Please design the plate that ties a heavy robot arm to a concrete floor. Take its middle as datum.

Four steel pads sit on top, each 190 mm (radial) × 296 mm. Their centres are 374 mm out along the diagonals and 36 mm aside, towards front or rear. The arm's feet are screwed to them.

Arm and load weigh 19.4 kN. A hard stop tilts the arm with 42 kN m, which can lift one foot with 54 kN. A hard stop of the arm's turn twists the plate about the upright axis with about 41 kN m. Bonded anchors in this floor may be pulled with 25 kN each.

The floor space is 1,350 mm square. Expect coolant and metal dust. We build 400 a year.

The lifted foot decides this plate. Its 54 kN must reach enough anchors, and the plate must not fold on the way.

Twelve M20 anchors stand round the rim at a pitch of 370 mm, in 22 mm holes. Three of them surround each foot, so each is pulled with about 18 kN, under the floor's 25. A plate 1,200 mm square puts them 45 mm from its edge and clear of the pads.

At a pad's outer edge those three pulls bend the corner with about 7.6 kN m. The section there is 759 mm wide and 31.75 mm thick: 7.6 kN m / 127,000 mm³ = 60 MPa, easy for S235. Half the thickness would bring 240 MPa and yield.

S235 also welds readily to the pads. The plate is flame-cut, with 6 mm corner radii, and drilled. It weighs about 360 kg. Paint follows once the pads are welded on, so that the seams are covered too.

The model, in OpenSCAD:

```openscad
// Floor plate.

$fn = 96;

CLEAR = 22;  // M20
PLATE = 1200;
PLATE_T = 31.75;
ANCHOR_PITCH = 370;
CORNER = 6;
eps = 0.5;

module floor_plate() {
    offset(r = CORNER)
        offset(delta = -CORNER)
            square(PLATE, center = true);
}

module anchors() {
    for (i = [-3, -1, 1, 3], j = [-3, -1, 1, 3])
        if (max(abs(i), abs(j)) == 3)
            translate([i * ANCHOR_PITCH / 2, j * ANCHOR_PITCH / 2, 0])
                children();
}

difference() {
    linear_extrude(PLATE_T)
        floor_plate();
    anchors()
        translate([0, 0, -eps])
            cylinder(d = CLEAR, h = PLATE_T + 2 * eps);
}
```
